One wrist motor of our painting robot has to stand back from its mounting plate, to make room for a shaft coupling. We need the piece between them. Datum: the gearhead's front face.

The gearhead has a 40 mm pilot, 3 mm high, and four M5 threads, 12 mm deep, on a 52 mm circle. The plate's rear face is at 67 mm; it has a 40 mm bore and four M5 clearance holes on the same 52 mm circle, open to the front. The coupling, 34 mm across, turns between 9 and 68 mm. Two neighbouring gearheads leave a free circle of 66 mm diameter.

Motor and gearhead weigh 3.3 kg and hang on this piece. Peak torque is 38 N m. The housing is clean and dry. 400 a year.

The motor must stay in line with its shaft, so both ends are piloted: a 40 mm recess, 5 mm deep, takes the gearhead, and a 2 mm spigot enters the plate's bore. Turning gives both and the 67 mm length between them.

The outside is 62 mm, which keeps 2 mm from the neighbours and still leaves 2.25 mm of wall outside the screw holes. The inside is 36 mm, 1 mm clear of the coupling all round.

Four 5.5 mm holes run the full length, so that one set of long screws clamps plate, spacer and gearhead together and the spacer needs no threads. At twelve diameters deep a drill would wander, so they are drilled from both ends in a jig. The peak torque comes to 38 / 0.026 / 4 = 365 N at each screw, which is light, and aluminium is enough.

CAD program (build123d, mm):

```python
"""Motor spacer."""

from collections import namedtuple
from math import cos, radians, sin
from build123d import *

LEAD_IN = 0.5
PLAY = 0.04  # pilots and slip fits; comes off the shaft
CLEARANCE = {3: 3.4, 4: 4.5, 5: 5.5, 6: 6.6, 8: 9, 10: 11, 12: 13.5, 16: 17.5, 20: 22}
Plug = namedtuple("Plug", "thread pitch d length")  # keyed round connectors with a coupling nut
M12 = Plug(12, 1, 15, 45)
M17 = Plug(17, 1, 21, 55)
Motor = namedtuple("Motor", "frame corner pilot bolt_circle bolt flange stator brake encoder shaft reach plugs swivel", defaults=[(), None])  # swivel: the turn of angled sockets
WRIST_MOTOR = Motor(60, 78, 40, 52, 5, 0, 105, 35, 22, 16, 40, (M17, M12))
SPACER_L = 67
SPACER_D = 62
COUPLING_D = 34
DOWN = (Align.CENTER, Align.CENTER, Align.MAX)
CUT = Mode.SUBTRACT


def lift(z):
    return Pos(0, 0, z)


def polar(radius, angle):
    return radius * cos(radians(angle)), radius * sin(radians(angle))


def circle_of(d, count, z=0, first=None):
    """Places on a bolt circle; it straddles the x axis unless the first angle is given."""
    first = 180 / count if first is None else first
    return [Pos(*polar(d / 2, first + 360 * k / count), z) for k in range(count)]


def stepped(start, outside, inside=()):
    """The section of a turned piece: steps of (diameter, z where it ends), each edge with a lead-in."""
    sides = []
    for steps in (outside, inside or [(0, outside[-1][1])]):
        starts = [start] + [end for _, end in steps]
        sides.append([(d / 2, z) for (d, end), begin in zip(steps, starts) for z in (begin, end)])
    points = [Vector(*p) for p in sides[0] + sides[1][::-1]]
    with BuildSketch(Plane.XZ) as section:
        Polygon(*points, align=None)
        for before, corner, after in zip(points[-1:] + points, points, points[1:] + points[:1]):
            a, b = corner - before, after - corner
            if corner.X and a.cross(b).Z > 0 and min(a.length, b.length) > 2.5 * LEAD_IN:
                chamfer(section.vertices().sort_by_distance(corner)[0], LEAD_IN)
    return section.sketch


def drill(places, d, depth, above=0):
    with Locations(*[p * lift(above) for p in places]):
        Cylinder(d / 2, depth + above, align=DOWN, mode=CUT)


m = WRIST_MOTOR
with BuildPart() as spacer:
    revolve(stepped(0, [(SPACER_D, SPACER_L), (m.pilot - PLAY, SPACER_L + 2)], [(m.pilot, 5), (COUPLING_D + 2, SPACER_L + 2)]), Axis.Z)
    drill(circle_of(m.bolt_circle, 4, SPACER_L), CLEARANCE[m.bolt], SPACER_L)

result = spacer.part
```
